Please design the chassis plate of a folding camera quadcopter. It carries four arm hinges and the main board. Datum: middle of the craft at landing level; x sideways, y aft, z up, in mm.

- Arm journals, 8.2 diameter, at (±21.5, −33) and (±22.8, 28.5). Their knuckles press up at z 33 and 14.2. A nose on each journal's cap, at 6.4 radius and 1.9 to 3.9 above those levels, points inboard with the arm open and folded. Hold it there against 9 mN m, yet let a hand turn it.
- Battery below: 29 wide, top at z 21.35.
- Board: underside z 26, on bushes reaching 0.9 lower; 1.4 screws at (±10.2, −6), (±9.4, 34.9).
- Hull: 2.0 pins at (±23.6, −48.6), 1.56 holes at (±22.2, 36.55); 1.4 screws at (±22.5, −44.6), (±10.5, −48.4), (±19.2, 37.5).
- Canopy: closes on the hull round the plate, with 1.2 walls. Keep the two flush at the waist.
- Infrared emitters: one under each side of the board, shining out at y 0, z 24.6. Keep their light out of the body.
- Leads: the motors' come up through the journals, those from battery and nose within x ±8, y −32 to −17.

100,000 a year.

The hinges sit at two levels with the battery between the rear ones, so the plate is a stepped ABS moulding. A front shelf lies at z 33, and a saddle bridges the battery with 0.15 mm to spare and runs down to the rear sockets at 14.2.

The sockets are 8.4 mm holes in 1.7 mm plate. Each stays a closed ring, because the sprung tab that holds the arm stands 0.25 mm above the plate and isn't cut from it. The tab's notch is set 0.3 mm closer than the nose, so it presses on the nose without play. At 6.4 mm, 9 mN m is a side force of 1.4 N. The front tabs stand on the shelf by their foot only. They are 15 mm long against 11.3 mm at the rear, and run on into a rib.

Four posts end at z 25.1 under the board's bushes. One front pin hole is round and the other a slot across, so a small error in pitch doesn't bind.

The model, in CadQuery:

```python
"""Deck."""

import math
import cadquery as cq

DRAFT = 1.0
WALL = 1.2
GAP = 0.15  # between mouldings that nest
COVE = 0.6
THIN_COVE = 0.5
PILOT_D = 1.1
CLEAR_D = 1.7
BOSS_D = 3.2
PIVOT = {"front": (21.5, -33), "rear": (22.8, 28.5)}
RIM = {"front": 33, "rear": 14.2}
SPONSON = [(10, 14.2), (18, 14.2), (21.6, 15.6, 2), (28.2, 16, 3), (29.5, 24, 12), (29.5, 31.5, 5), (25.4, 37.6, 6), (18.4, 40.8), (10, 40.8)]
SIDE_PORT = (0, 24.6)  # y, z of the tube that a side emitter shines through
SHELL_SCREWS = {"front": (10.5, -48.4), "rear": (19.2, 37.5)}
DECK_SCREW = (22.5, -44.6)
DOWELS = {"front": (23.6, -48.6, 2), "rear": (22.2, 36.55, 1.4)}  # x, y, diameter: they set the deck's sockets in line with the pins of the hull that the arms turn on
SEAM_TONGUES = (-9, 9)  # y of the deck's ribs that keep hull and canopy flush at the waist
DECK_T, SADDLE, SADDLE_T, SADDLE_W = 1.7, 21.5, 1.1, 16.7
DECK_FRONT = [(0, -65.5), (23.5, -65.5, 1), (26.6, -46, 30), (26.9, -29.8, 1), (19.6, -19.9), (17.6, -19.9), (17.6, -24), (0, -24)]
DECK_END, RISER_LEAN = 39.8, 0.8
SHROUD = (12.3, 3.7, 1)  # x of its back, half its width, wall: it keeps a side emitter's light out of the body
SOCKET_D = 8.4
TAB_L = {"front": 15, "rear": 11.3}  # a front tab is held at its foot only, and is longer for it
TAB_ROOT = 2
TAB_T = 1.65
TAB_H = 6.4
TAB_OFF = 5.6
TAB_TIP = 2.6
TAB_GAP = 0.25
TAB_RIB_L, TAB_RIB_END, TAB_ARCH = 4, 2, 1.2  # a front tab runs on into a rib: its length and the height of its end; the radius under the tab's root
TAB_FLARE = (0.6, 0.5, 3, 6)  # toward that rib it widens: by how much, between which distances from the root, in what radius
TAB_LIFT = DECK_T + TAB_GAP  # the tab stands over the deck, so that the socket is a closed ring
LOBE_R = 6.4
LOBE_NOSE = 0.45
NOTCH_FLANK = 55
TAB_PRELOAD = 0.3
TAB_ROOM = {"front": (-8.9, 3.8), "rear": (-9.4, 7)}  # x and y of the far corner of its window; the rear motors' leads pass behind its tip
BOARD = (16.3, -22, 38, 26, 1)  # half its width, y, y, underside, thickness
BOARD_HOLES = [(s * x, y) for x, y in ((10.2, -6), (9.4, 34.9)) for s in (1, -1)]
GROMMET_LIP = 0.9
SIDE_VIEW = "YZ"  # draws (y, z), rises along +x
FRONT_VIEW = "XZ"  # draws (x, z), rises along -y


def both(half):
    """A whole outline from its half at +x."""
    return [*half, *((-x, *rest) for x, *rest in half[::-1] if x)]


def flipped(points, side=-1):
    return [(side * x, *rest) for x, *rest in points]


def shifted(points, dx, dy):
    return [(x + dx, y + dy, *rest) for x, y, *rest in points]


def oblong(x0, x1, y0, y1, r=0):
    return [(x0, y0, r), (x1, y0, r), (x1, y1, r), (x0, y1, r)]


def outline(points, grow=0.0, z=0.0, on="XY"):
    """A closed wire through corners (x, y, radius), moved outward by grow."""
    spots = [cq.Vector(p[0], p[1], 0) for p in points]
    hand = math.copysign(1, sum(a.cross(b).z for a, b in zip(spots, spots[1:] + spots[:1])))
    corners = []
    for k, (spot, point) in enumerate(zip(spots, points)):
        come, go = (spot - spots[k - 1]).normalized(), (spots[(k + 1) % len(spots)] - spot).normalized()
        bend = come.cross(go).z
        if abs(bend) < 1e-9:
            continue
        tip = spot + cq.Vector(come.y + go.y, -come.x - go.x, 0) * (hand * grow / (1 + come.dot(go)))
        if len(point) < 3 or not point[2]:
            corners.append([tip])
            continue
        r, half = max(point[2] + grow * math.copysign(1, bend * hand), 0.2), math.acos(come.dot(go)) / 2
        corners.append([tip - come * (r * math.tan(half)), tip + (go - come).normalized() * (r * (1 / math.cos(half) - 1)), tip + go * (r * math.tan(half))])
    path = cq.Workplane(on).workplane(offset=z).moveTo(corners[0][0].x, corners[0][0].y)
    for k, (start, *arc) in enumerate(corners):
        if k:
            path = path.lineTo(start.x, start.y)
        if arc:
            path = path.threePointArc(*arc)
    return path.close()


def loft(sections):
    """A solid with straight flanks from one outline to the next."""
    return cq.Workplane(obj=cq.Solid.makeLoft([section.val() for section in sections], True))


def prism(points, z0, z1, grow=0.0, draft=0.0, true_at=None, on="XY"):
    """An outline raised from z0 to z1. It narrows toward z1 by the draft, and has its own size at z0 or at true_at."""
    if not draft:
        return outline(points, grow, z0, on).extrude(z1 - z0)
    slope = math.copysign(1, z1 - z0) * math.tan(math.radians(draft))
    return loft([outline(points, grow - slope * (z - (z0 if true_at is None else true_at)), z, on) for z in (z0, z1)])


def post(x, y, z0, z1, d, draft=0.0):
    """A pin or hole of diameter d at z0, which narrows toward z1 by the draft."""
    if not draft:
        return cq.Workplane(origin=(x, y, z0)).circle(d / 2).extrude(z1 - z0)
    tall = abs(z1 - z0)
    return cq.Workplane(obj=cq.Solid.makeCone(d / 2, d / 2 - tall * math.tan(math.radians(draft)), tall, cq.Vector(x, y, z0), cq.Vector(0, 0, z1 - z0)))


def dowel(x, y, z0, z1, d, chamfer):
    """A pin with a chamfered tip at z1. It has diameter d behind the chamfer, and the least draft from there to its foot."""
    neck = z1 - math.copysign(chamfer, z1 - z0)
    rings = ((d / 2 + abs(neck - z0) * math.tan(math.radians(0.6)), z0), (d / 2, neck), (d / 2 - 0.7 * chamfer, z1))
    return loft([cq.Workplane(origin=(x, y, z)).circle(r) for r, z in rings])


SIDES = (1, -1)


def shell_wells():
    """x, y and the level of the seat of each screw that closes the body."""
    return [(s * x, y, RIM[end] - WALL) for end, (x, y) in SHELL_SCREWS.items() for s in SIDES]


def vee(tip, flank, base):
    """A V that points toward -x, with the lobe's nose inside it reaching to tip: the x of its point, and half its width at base."""
    point = tip + LOBE_NOSE * (1 / math.cos(math.radians(flank)) - 1)
    return -point, (point - base) / math.tan(math.radians(flank))


def tab_outline(end, side):
    """The detent tab beside a socket: rooted ahead of it, with its notch toward the pivot and a ramp at its tip."""
    face, back, root, (point, half) = -TAB_OFF, -TAB_OFF - TAB_ROOT, -TAB_L[end], vee(LOBE_R - TAB_PRELOAD, NOTCH_FLANK, TAB_OFF)
    wider, near, far, radius = TAB_FLARE
    heel = {"front": [(back, root + far, radius), (back - wider, root + near, radius / 2), (back - wider, root - TAB_RIB_L, COVE), (face, root - TAB_RIB_L, COVE)],
            "rear": [(back, root), (back, root - 1), (face, root - 1)]}[end]
    plan = [(face, -half, 0.25), (point, 0, 0.35), (face, half, 0.25), (face, TAB_TIP - 1.2, 1), (face - 0.45, TAB_TIP), (face - TAB_T + 0.15, TAB_TIP), (face - TAB_T, 0), *heel]
    return flipped(shifted(plan, *PIVOT[end]), side)


def front_tab(side):
    """A front tab with its rib on the shelf, which falls away to clear a lens in the canopy. The rib's foot and the corner under the tab's root are rounded."""
    (x, y), rim = PIVOT["front"], RIM["front"]
    root, tip, shelf, low = y - TAB_L["front"], y + TAB_TIP + 1, rim + DECK_T, rim + TAB_LIFT
    end, top = root - TAB_RIB_L, low + TAB_H
    over = [(end, shelf + TAB_RIB_END), (root, top), (end, top)]
    below = [(root, rim - 1), (root, low, TAB_ARCH), (tip, low), (tip, rim - 1)]
    x0, x1 = x + TAB_ROOM["front"][0], x - TAB_OFF + COVE
    rib_foot = cq.selectors.BoxSelector((side * (x0 + 0.1), end - COVE + 0.1, shelf - 0.1), (side * (x1 - 0.1), root - 0.1, shelf + 0.1))
    return (
        prism(tab_outline("front", side), rim, top, 0, 0.6, low)
        .union(prism(flipped(oblong(x0, x1, end - COVE, root), side), rim, shelf))
        .edges(rib_foot)
        .fillet(THIN_COVE)
        .cut(prism(over, 0, side * x, on=SIDE_VIEW))
        .cut(prism(below, 0, side * x, on=SIDE_VIEW))
    )


def tab_window(end, side, z0, z1, draft=2.5):
    """The room that the tab bends in, between two levels above the deck's underside. It is narrowest at the tab's lower edge."""
    far, past = TAB_ROOM[end]
    return prism(flipped(shifted(oblong(far, TAB_GAP - TAB_OFF, -TAB_L[end], past), *PIVOT[end]), side), RIM[end] + z0, RIM[end] + z1, 0, draft, RIM[end] + TAB_LIFT)


CABLE_WELL = oblong(-8, 8, -32, -17, 1.5)
SADDLE_WINDOWS = [oblong(-7, 7, y, y + 19, 3) for y in (-11, 13)]
SHELF_WINDOWS = [flipped(oblong(4.4, 15, -63, -53, 2), s) for s in SIDES]

front, rear, top, step = RIM["front"], RIM["rear"], SADDLE + SADDLE_T, DECK_FRONT[-1][1]
deck = prism(oblong(-SADDLE_W, SADDLE_W, -12, DECK_END), rear, top, 0, 0.6)
for s in SIDES:
    deck = deck.union(prism(flipped(SPONSON, s), rear, rear + DECK_T, -WALL - GAP))
deck = deck.cut(prism([(-SADDLE_W + 1.2, rear - 1), (SADDLE_W - 1.2, rear - 1), (SADDLE_W - 1.35, SADDLE), (-SADDLE_W + 1.35, SADDLE)], 20, -50, on=FRONT_VIEW))
deck = deck.union(prism(oblong(-15.5, 15.5, step, -11), SADDLE, top))
deck = deck.union(loft([outline(oblong(-w, w, y - 1.4, y), 0, z) for w, y, z in ((15.6, step + RISER_LEAN, SADDLE), (15.8, step, front + DECK_T))]))
deck = deck.union(prism(both(DECK_FRONT), front, front + DECK_T))

# The roots of the rear tabs: a pad in the saddle, with a gusset out to the socket's plate
x, y = PIVOT["rear"]
for s in SIDES:
    deck = deck.union(prism(flipped(oblong(x - TAB_OFF - TAB_ROOT - 0.1, SADDLE_W - 0.5, y - TAB_L["rear"] - 3, y - TAB_L["rear"] + 0.5), s), SADDLE + 0.5, rear, 0, 0.6, rear))
for s in SIDES:
    deck = deck.union(loft([outline(flipped([(16.2, 15.9), (17.6, 15.9), (end, 15.9 + (end - 17.6) * 0.39), (end, 17.3 + (end - 17.6) * 0.39), (17.6, 17.4), (16.2, 17.4)], s), grow, z)
                            for end, grow, z in ((21.6, 0, rear + 1), (18.2, -0.08, rear + 6))]))

for x, y in BOARD_HOLES:
    deck = deck.union(post(x, y, top - 0.3, BOARD[3] - GROMMET_LIP, BOSS_D + 0.6, DRAFT))
back, half, wall = SHROUD
for s in SIDES:
    shroud = prism(flipped(oblong(back, SADDLE_W - 0.3, SIDE_PORT[0] - half, SIDE_PORT[0] + half), s), top - 0.3, BOARD[3] - 0.5)
    deck = deck.union(shroud.cut(prism(flipped(oblong(back + wall, 20, SIDE_PORT[0] - half + wall, SIDE_PORT[0] + half - wall), s), top, 30)))
for y in SEAM_TONGUES:
    for rows in (((17.4, 0.6, rear), (17.36, 0.58, rear + 1.8), (16.4, 0.53, rear + 6)), ((17.18, 0.6, rear), (17.17, 0.59, rear - 0.8), (16.85, 0.58, rear - 1.6))):
        for s in SIDES:
            deck = deck.union(loft([outline(flipped(oblong(15.9, x, y - half, y + half), s), 0, z) for x, half, z in rows]))

deck = deck.cut(prism(CABLE_WELL, 10, 40, 0, DRAFT, front))
for window in (*SADDLE_WINDOWS, *SHELF_WINDOWS):
    deck = deck.cut(prism(window, 10, 40))
for end, (x, y) in PIVOT.items():
    for s in SIDES:
        for z, draft in ((-1, 0), (10, 2.5)):
            deck = deck.cut(tab_window(end, s, z, TAB_LIFT, draft))
        deck = deck.cut(post(s * x, y, RIM[end] - 1, RIM[end] + 3, SOCKET_D))

for s in SIDES:
    deck = deck.union(front_tab(s))
    deck = deck.union(prism(tab_outline("rear", s), rear + TAB_LIFT, rear + TAB_LIFT + TAB_H, 0, 0.6))
x, y, d = DOWELS["rear"]
for s in SIDES:
    deck = deck.union(dowel(s * x, y, rear + 0.3, rear - 1.5, d, 0.3))
x, y, d = DOWELS["front"]
deck = deck.cut(post(x, y, front - 1, front + 3, d + 0.14))
deck = deck.cut(prism(oblong(-x - d / 2 - 0.4, -x + d / 2 + 0.4, y - d / 2 - 0.07, y + d / 2 + 0.07, d / 2), front - 1, front + 3))
for x, y, seat in shell_wells():
    deck = deck.cut(post(x, y, seat, seat + 4, CLEAR_D))
for s in SIDES:
    deck = deck.cut(post(s * DECK_SCREW[0], DECK_SCREW[1], front - 1, front + 3, CLEAR_D))
for x, y in BOARD_HOLES:
    deck = deck.cut(post(x, y, SADDLE - 1, BOARD[3], PILOT_D))

result = deck
```
